Folding propeller blade for a rotor that turns anticlockwise seen from above; four to a machine, 800 a year. Datum is the blade's pivot, 43 mm from the rotor's axis. The propeller is 1,370 mm across.

The pivot is a 12 mm pin in a bronze bush, 16 mm outside and 13 mm long. Washers of 27 mm lie above and below, 13.2 mm apart. An O-ring, 21 × 2.5 mm, between blade and upper washer gives the hinge some friction.

A separately moulded PA6-GF30 spar forms the core. It takes up the middle 40% of the blade's thickness, is 31.4 mm across at the pivot and reaches 450 mm out. Pips of 5 mm at 62, 162 and 345 mm stand out to the blade's surface.

Each blade lifts 254 N at 3,000 rpm and pulls outward with about 7 kN. Rain, sun and pesticide; no flutter at any working speed.

Pull and lift together rule the root. The eye is 38 mm across and 13 mm thick. Beside the bush, less the O-ring's groove, it has about 270 mm² together with the spar, so 7 kN gives 26 MPa. The shank is 44 mm wide and 11 mm thick.

The lift bends the root too, though the pull straightens the blade and leaves the lift a lever of only about √(EI/pull). With 6,000 MPa for damp nylon and the shank's 4,880 mm⁴ that is 65 mm, so 254 N gives 16 N m. Beside the bush this can add 28 MPa, which makes 54 MPa: about half of what damp nylon bears, before the edge of the hole raises it. So the root must be spun above top speed and tested for fatigue before it flies.

A solid moulding that thick would cool slowly and could trap voids, so this part is a skin, 3.3 mm thick at the shank, injected over the spar. It is the same PA6-GF30, so both shrink alike and can fuse. The pips hold the core central in the mould.

The chord grows to 87 mm at 162 mm out and narrows to the tip, while the pitch falls from about 17° to under 8°, as the speed rises outward. The section is thickest at a quarter of the chord, near the line of lift, which holds off twisting. I estimate flutter above 3,300 rpm in damp nylon. That is only 10% over top speed, so it must be tested.

The model, in CadQuery:

```python
"""CCW blade."""

import math
import cadquery as cq

prop_d = 1370
BOTH = (-1, 1)


def tan(angle):
    return math.tan(math.radians(angle))


def mirrored(half):
    """The whole outline of one that is given for y > 0."""
    return [*half, *[(x, -y) for x, y in half[::-1]]]


pivot_r = 43
root_t = 13
blade_rows = [(8, 22, 0, -22, 0, 11), (30, 23, 0, -24, -2, 11), (62, 27, 0, -28, -9, 11), (108, 35, 1.5, -37, -17, 10), (162, 41, 2, -42, -24, 9.5), (245, 38, 2, -38, -20.5, 8.5),
              (345, 33, 2, -31, -15.5, 7.2), (450, 27, 2, -23, -10, 5.6), (540, 21, 2, -16, -5, 4), (605, 15, 1.5, -11, -2, 2.8), (prop_d / 2 - pivot_r, 4, 1, -7, 0.2, 1.6)]
AEROFOIL = [(0, 0), (0.06, 0.62), (0.24, 1), (0.5, 0.72), (0.76, 0.3), (1, 0)]
blade_camber, root_d, web_t = 0.035, 38, blade_rows[0][5]
blade_land, shank_lands = 0.9, {8: web_t, 30: 5, 62: 2}  # thickness of the edges; the shank is wide and blunt
root_web = mirrored([(blade_rows[0][0], blade_rows[0][1]), (6, blade_rows[0][1]), (-8, 15)])
eye_d = 16
root_floor = root_t / 2 - 1.8
root_groove = [(10, root_t / 2), (13.4, root_t / 2), (13.3, root_floor), (10.1, root_floor)]
spar_share, spar_nose, spar_skin = 0.4, 0.07, 3.3
spar_ends = (0.92, 0.92, 0.78, 0.72, 0.7, 0.68, 0.62, 0.5)  # share of the chord, row by row
spar_scar = (spar_skin - root_d / 2 - 0.2, -12, -1.2, 1.2, -1.2, 1.2)  # where its gate is cut off
spar_rows, pip_rows, pip_d = blade_rows[:len(spar_ends)], blade_rows[2:7:2], 5  # pips centre the spar in the second mould


def blade_line(row, side, shape=AEROFOIL):
    """The upper (1), lower (-1) or mean (0) line of a section."""
    x, y0, z0, y1, z1, thick = row
    land, camber = shank_lands.get(x, blade_land), max(blade_camber * (y0 - y1 - 28) * (x not in shank_lands), 0)
    return [(x, y0 + (y1 - y0) * k, z0 + (z1 - z0) * k + 4 * camber * k * (1 - k) + side * (land + (thick - land) * full) / 2) for k, full in shape]


def spar_line(row, side):
    crest, end = AEROFOIL[2][0], spar_ends[spar_rows.index(row)]
    shape = [(k, p + (q - p) * (k - a) / (b - a)) for k in (spar_nose, crest, (crest + end) / 2, end) for (a, p), (b, q) in zip(AEROFOIL, AEROFOIL[1:]) if a < k <= b]
    return blade_line(row, side * spar_share, shape)


def spans(sections):
    """Those of the shank, and those of the aerofoil."""
    return sections[:len(shank_lands) + 1], sections[len(shank_lands):]


def wing(line, rows):
    sections = []
    for row in rows:
        upper, lower = ([cq.Vector(*p) for p in line(row, side)] for side in (1, -1))
        sections.append(cq.Wire.assembleEdges([
            cq.Edge.makeSpline(upper),
            cq.Edge.makeLine(upper[-1], lower[-1]),
            cq.Edge.makeSpline(lower),
            cq.Edge.makeLine(lower[0], upper[0]),
        ]))
    shank, aerofoil = (cq.Workplane(obj=cq.Solid.makeLoft(span)) for span in spans(sections))
    return shank.union(aerofoil)


def spar_form():
    """The spar, with its pips left long."""
    half, root = spar_share * web_t / 2, spar_line(spar_rows[0], 0)
    spar = (
        wing(spar_line, spar_rows)
        .union(cq.Workplane("XY").polyline([root[0][:2], (-6, 13), (-6, -13), root[-1][:2]]).close().extrude(half, both=True))
        .union(cq.Workplane("XY").circle(root_d / 2 - spar_skin).extrude(half, both=True))
    )
    for row in pip_rows:
        for s in BOTH:
            pip = cq.Solid.makeCone(pip_d / 2, pip_d / 2 - web_t * tan(3), web_t, cq.Vector(*spar_line(row, 0)[1]), cq.Vector(0, 0, s))
            spar = spar.union(cq.Workplane(obj=pip))
    return spar


def blade_form():
    root_top = root_d / 2 - root_t / 2 * tan(2)
    boss = (
        cq.Workplane("XZ")
        .polyline([(0, -root_t / 2), (root_top, -root_t / 2), (root_d / 2, 0), (root_top, root_t / 2), (0, root_t / 2)])
        .close()
        .revolve(360, (0, 0, 0), (0, 1, 0))
    )
    return (
        wing(blade_line, blade_rows)
        .union(cq.Workplane("XY").polyline(root_web).close().extrude(web_t / 2, both=True))
        .union(boss)
        .cut(cq.Workplane("XY").circle(eye_d / 2).extrude(root_t / 2, both=True))
        .cut(cq.Workplane("XZ").polyline(root_groove).close().revolve(360, (0, 0, 0), (0, 1, 0)))
    )


def make_blade():
    x0, x1, y0, y1, z0, z1 = spar_scar
    scar = cq.Workplane("XY").box(x1 - x0, y1 - y0, z1 - z0).translate(((x0 + x1) / 2, (y0 + y1) / 2, (z0 + z1) / 2))
    return blade_form().cut(spar_form()).cut(scar)


result = make_blade()
```
